- The part lines a cast slider that runs up and down a stool's column as the legs open and fold.
- Column: chromed tube, 28 mm across, with a raised bead 30 mm across near its lower end. The liner goes on from below, past that bead, after the slider; from then on the bead is its stop.
- Slider, measured from its underside: 19 mm high; bore 31.5 mm at the bottom tapering to 30.6 mm at the top, with a recess 32.6 mm across and 1.2 mm deep at the bottom.
- A hand screw with a 6 mm tip presses on the liner at half height to lock the slider. It mustn't mark the chrome.
- Pull: one leg at a time, 29 mm off the axis. Side load up to about 630 N.
- It must stay in the slider without tools or glue.
- 20,000 a year.

Friction decides the material. A pull 29 mm off the axis on a 19 mm long bearing locks at a friction of 19/(2 × 29) = 0.33. Acetal on chrome runs at about 0.2, and it moulds well in these numbers.

The bore is 28.2 mm, 0.2 mm over the tube. A 2 mm slit lets the liner spring open over the 30 mm bead and close again above it. The slit lies opposite the hand screw, which therefore presses on whole wall.

The outside follows the slider's taper. A flange fills the recess, stops the liner going up and lands on the bead. Two tongues, 5 mm wide and freed for 6 mm by slots, carry barbs that catch on top of the slider. Each barb stands out 0.45 mm and there is 0.5 mm between tongue and tube, so the liner snaps in with the column already in place. The side load is only 630/(28 × 19) = 1.2 MPa.

The part in CadQuery (millimetres):

```python
"""Slider liner. The origin is on the column's axis at half the slider's height, 9.5 mm above its underside; Z points up, and the hand screw presses from +X."""

from math import radians, tan
import cadquery as cq

slider_r = 18
slider_h = 19
slider_bore, bore_draft = 30.6, 1.3  # it passes the lower bead until its liner is in
liner_bore, liner_slit, liner_flange = 28.2, 2, (32.6, 1.2)
tongue_w, tongue_len, tongue_t, barb = 5, 6, 0.8, (2, 0.45)


def lean(depth, angle):
    return depth * tan(radians(angle))


def liner_seat():
    """The slider's bore, which is the outside of its liner: a cone with a flange at its lower end."""
    r, top = slider_bore / 2, slider_h / 2
    flange_r, flange_t = liner_flange[0] / 2, liner_flange[1]
    return (
        cq.Workplane("XZ")
        .polyline([
            (0, -top),
            (flange_r, -top),
            (flange_r - 0.1, -top + flange_t),
            (r + lean(slider_h - flange_t, bore_draft), -top + flange_t),
            (r, top),
            (0, top),
        ])
        .close()
        .revolve(360, (0, 0, 0), (0, 1, 0))
    )


def liner_core():
    """The liner's bore, its slit, and the room behind and beside its two tongues."""
    r, root = slider_bore / 2, slider_h / 2 - tongue_len
    bore = cq.Workplane("XY").circle(liner_bore / 2).extrude(slider_h, both=True)
    slit = cq.Workplane("XY").box(2 * r, liner_slit, 2 * slider_h).translate((-r, 0, 0))
    behind = (
        cq.Workplane("XY", origin=(0, 0, root))
        .circle(r - tongue_t)
        .extrude(slider_h)
        .intersect(cq.Workplane("XY").box(tongue_w + 2, 4 * r, 4 * slider_h))
    )
    beside = (
        cq.Workplane("XY", origin=(0, 0, root))
        .rarray(tongue_w + 1, 1, 2, 1)
        .rect(1, 2 * slider_r)
        .extrude(slider_h)
    )
    return bore.union(slit).union(behind).union(beside)


r, top = slider_bore / 2, slider_h / 2
liner = (
    cq.Workplane("XZ")
    .polyline([(0, top), (r, top), (r, top + 0.1), (r + barb[1], top + 0.1), (r, top + barb[0]), (0, top + barb[0])])
    .close()
    .revolve(360, (0, 0, 0), (0, 1, 0))
    .intersect(cq.Workplane("XY").box(tongue_w, 4 * r, 2 * slider_h))
    .union(liner_seat())
    .cut(liner_core())
)

result = liner
```
